This plate sits on a moving table and holds up the corners that a pallet of circuit boards rests in. Datum: the fixture's centre.

The table is 170 × 200, and its centre is 24 to one side: left in one station, right in the other. Its M4 threads come at (±48, ±72). Eight tubular posts, 8 in diameter with a 4.5 bore, stand on the plate at (±85, ±168) and (±110, ±143). M4 × 40 cap screws pass up through them, with 33 above the plate's upper face, into the corner blocks.

An operator lifts the pallet by the middle of any edge, with fingers from below, and may press on one corner with 50 N. The table load, with this fixture, is limited to 10 kg.

Stay within 240 × 360. The plate must not charge up, and it has to stand drops of solder. One design for both stations, please: 300 a year.

Static and solder drops point to antistatic phenolic laminate, which is also light on a table with limited load. It is routed from 10 mm sheet to 234 × 350, underside up, so that the outline and the screw heads' recesses come in one setting.

Each edge has a notch 22 deep for fingers: 48 long at the two ends and 140 at the sides. Their inner corners have a 6 radius that a router cutter can follow.

The outer posts stand 68 beyond the table's end. With 50 N on one corner, even a strip 93 wide sees 50 × 68 / 1,550 = 2.2 MPa, so 10 mm is ample.

The post screws' heads sit in recesses 3 deep from below, which leaves 7 under the posts and brings the M4 × 40 out by the 33 asked. All holes are symmetrical about both axes, so the same plate fits the left and the right station.

The model, in CadQuery:

```python
"""Fixture base. With a notch in each edge for the fingers that lift the pallet."""

import cadquery as cq

CLEAR = {3: 3.4, 4: 4.5, 5: 5.5, 6: 6.6, 8: 9}
COUNTERBORE = {3: 6.5, 4: 8}


def grid(xs, ys):
    return [(x, y) for x in xs for y in ys]


def pair(half, middle=0):
    return middle - half, middle + half


TABLE_GRID = (-72, -24, 24, 72)
FIXTURE_SIZE = (234, 350)
FIXTURE_T = 10
FIXTURE_INBOARD = 24
POST_SINK = 3
CORNER_POSTS = [(-32, -7), (-7, -32)]

x, y = (size / 2 for size in FIXTURE_SIZE)
FIXTURE_POSTS = [p for px, py in CORNER_POSTS for p in grid(pair(x + px), pair(y + py))]
FIXTURE_SCREWS = grid(pair(TABLE_GRID[-1] - FIXTURE_INBOARD), pair(TABLE_GRID[-1]))

NOTCH_DEPTH = 22
END_NOTCH = 48
SIDE_NOTCH = 140

# Each notch tool is centred on the plate's edge, so half of it cuts
end_notches = (
    cq.Workplane("XY")
    .pushPoints([(0, -y), (0, y)])
    .rect(END_NOTCH, 2 * NOTCH_DEPTH)
    .extrude(FIXTURE_T)
    .edges("|Z")
    .fillet(6)
)
side_notches = (
    cq.Workplane("XY")
    .pushPoints([(-x, 0), (x, 0)])
    .rect(2 * NOTCH_DEPTH, SIDE_NOTCH)
    .extrude(FIXTURE_T)
    .edges("|Z")
    .fillet(6)
)


def at_mouth(edge):
    """Whether an upright edge is where a notch meets the plate's outline."""
    c = edge.Center()
    return any(
        abs(abs(c.x) - u) < 0.01 and abs(abs(c.y) - v) < 0.01
        for u, v in [(END_NOTCH / 2, y), (x, SIDE_NOTCH / 2)]
    )


result = (
    cq.Workplane("XY")
    .box(*FIXTURE_SIZE, FIXTURE_T, centered=(True, True, False))
    .edges("|Z")
    .fillet(8)
    .cut(end_notches)
    .cut(side_notches)
    .edges("|Z")
    .filter(at_mouth)
    .fillet(3)
    .faces("<Z")
    .workplane(origin=(0, 0, 0))
    .pushPoints(FIXTURE_SCREWS)
    .hole(CLEAR[4])
    .faces("<Z")
    .workplane(origin=(0, 0, 0))
    .pushPoints(FIXTURE_POSTS)
    .cboreHole(CLEAR[4], COUNTERBORE[4], POST_SINK)
)
```
